Behind the front lip of a laminator's feed table, this piece receives an M3 × 8 thumb screw that clamps a sliding paper guide with about 500 N. Taking the screw's axis and the lip's rear face as datum, the lip is 2 mm thick and has a slot 6.5 mm high and 93 mm long on the axis, flat metal from 7.5 mm above the axis to 7.5 mm below it, and the 1.5 mm guide in front has a window 4.5 mm wide and 5.5 mm high, 24 mm to the left. The user tightens the screw with one hand and can't reach behind, so the piece must not turn. Dry indoor use; 2,000 a year.

A plain nut would spin or drop through the slot, so this one is a plate with a tongue. It is laser cut from 3 mm DC01, folded once, tapped and zinc plated.

The plate is 22 × 12 mm. It overlaps the slot by 2.75 mm above and below and stays on the lip's flat part. The 3 mm thickness gives an M3 screw six threads, and the screw comes 1.5 mm out at the back.

A 5 mm wide arm leads to the left and bends forward through the slot into the guide's window. There the tongue stops the nut turning, with 0.25 mm of play above and below. It extends 9.5 mm forward of the lip's rear face, 6 mm past the guide, because a shorter leg would not reach across the 16 mm die in which 3 mm sheet is bent.

The part in CadQuery (millimetres):

```python
"""Guide nut. Lies behind the table's lip at y = 0; its tongue keeps it from turning.

The screw's axis is at x = -255, z = 0; x = 0 is the middle of the table.
"""

import cadquery as cq

THUMB_X, NUT_T, TONGUE_X, TONGUE_W, TONGUE_L = -255, 3, -279, 5, 9.5

mid = NUT_T / 2
outer_x, inner_x = TONGUE_X - mid, TONGUE_X + mid

# Tongue, bent to an inner radius of NUT_T
tongue = (
    cq.Workplane("XY")
    .polyline([
        (outer_x, -TONGUE_L),
        (outer_x, NUT_T),
        (THUMB_X, NUT_T),
        (THUMB_X, 0),
        (inner_x, 0),
        (inner_x, -TONGUE_L),
    ])
    .close()
    .extrude(TONGUE_W / 2, both=True)
    .edges(cq.selectors.NearestToPointSelector((outer_x, NUT_T, 0)))
    .fillet(2 * NUT_T)
    .edges(cq.selectors.NearestToPointSelector((inner_x, 0, 0)))
    .fillet(NUT_T)
)

# Plate with the thumbscrew's hole
nut = (
    cq.Workplane("XZ")
    .center(THUMB_X - 4, 0)
    .rect(22, 12)
    .extrude(-NUT_T)
    .edges("|Y")
    .fillet(2)
    .union(tongue)
    .copyWorkplane(cq.Workplane("XZ", origin=(THUMB_X, 0, 0)))
    .circle(1.5)
    .cutBlind(-NUT_T)
)

result = nut
```
